The lid closes an electronics housing inside a pillow. Positions are from one corner of the housing, x along its 140 mm side and y along its 98 mm side.

1. The housing has 2 mm walls and 6 mm corner radii. M3 threaded inserts sit 5.5 mm from both edges at each corner.
2. A 4 mm lead enters through the wall x = 0 at y = 44, its top 1 mm under the lid. It runs level to about (44, 30), then dips.
3. A winch fills x 17 to 50 and y 62 to 95; its top is 4 mm below the lid.
4. A 6 mm microphone capsule goes up from below at (124, 26) into a rubber cup, 16 mm across, glued on top.
5. A sleeper's head may put 50 N on the lid, spread by padding.
6. The lid must find its place between the long walls before it is screwed down.

Five are needed a year.

Padding spreads the 50 N, but a plain 2 mm plate is too thin. Supported on its walls, 136 x 94 mm clear, it sags about 0.08 x 0.0039 MPa x 94⁴ / (1,700 MPa x 2³) = 1.8 mm at the middle. At the inner end of the lead, which is only 1 mm down, the sag is about 0.7 of that, 1.2 mm; over the winch it is up to 0.8 of it, 1.4 mm. A head lies there all night, and creep of the PA12 may double these figures. So such a lid presses on the lead, and its ribs on the winch.

The plate is therefore 3 mm thick, with the extra 1 mm on top. It sags 1.8 x (2/3)³ = 0.53 mm at the middle. Doubled by creep, that is 1.07 mm: 0.7 x 1.07 = 0.75 mm at the lead and up to 0.8 x 1.07 = 0.85 mm over the winch. Both have 1 mm, so they stay clear.

I print it in PA12 powder: five a year pay for no mould, and ribs and holes come with the print.

Two pairs of ribs, 2 mm thick and 3 mm deep, reach to 0.3 mm from the long walls and locate the lid. They stop between y = 22 and 52, because the lead runs there just under the lid. Over the winch they leave 1 mm, which is too little under a 2 mm plate and enough under this one of 3 mm.

Four 3.4 mm holes take the M3 screws. The microphone's hole is 7 mm, so the 6 mm capsule passes freely and only the rubber cup holds it. The upper edge has a 1 mm chamfer on the side toward the padding.

CAD program (CadQuery, mm):

```python
"""Housing lid. The brief's corner of the housing lies at x = 284, y = -74; the plate's underside is z = 0."""

import cadquery as cq

LEAD_Y = -30
MIC_AT = (408, -48)
MIC_D = 6
CLEAR = 3.4
PLAY = 0.3
BOX_X = (284, 424)
BOX_Y = (-74, 24)
WALL = 2
LID_T = 3  # at 2 it would sag onto the lead and the winch
LID_HOLES = [(x, y) for x in (BOX_X[0] + 5.5, BOX_X[1] - 5.5) for y in (BOX_Y[0] + 5.5, BOX_Y[1] - 5.5)]


def block(x, y, z):
    return cq.Workplane("XY", origin=(sum(x) / 2, sum(y) / 2, z[0])).box(
        x[1] - x[0], y[1] - y[0], z[1] - z[0], centered=(True, True, False)
    )


lid = (
    block(BOX_X, BOX_Y, (0, LID_T))
    .edges("|Z")
    .fillet(6)
    .faces(">Z")
    .edges()
    .chamfer(1)
    .faces(">Z")
    .workplane(origin=(0, 0, 0))
    .pushPoints(LID_HOLES)
    .hole(CLEAR)
    .faces(">Z")
    .workplane(origin=(0, 0, 0))
    .pushPoints([MIC_AT])  # the microphone goes up through here into its cup
    .hole(MIC_D + 1)
)
for x in (BOX_X[0] + 24, BOX_X[0] + 44):  # ribs that locate it between the walls
    lid = lid.union(block((x, x + WALL), (BOX_Y[0] + WALL + PLAY, LEAD_Y - 22), (-3, 0)))
    lid = lid.union(block((x, x + WALL), (LEAD_Y + 8, BOX_Y[1] - WALL - PLAY), (-3, 0)))

result = lid
```
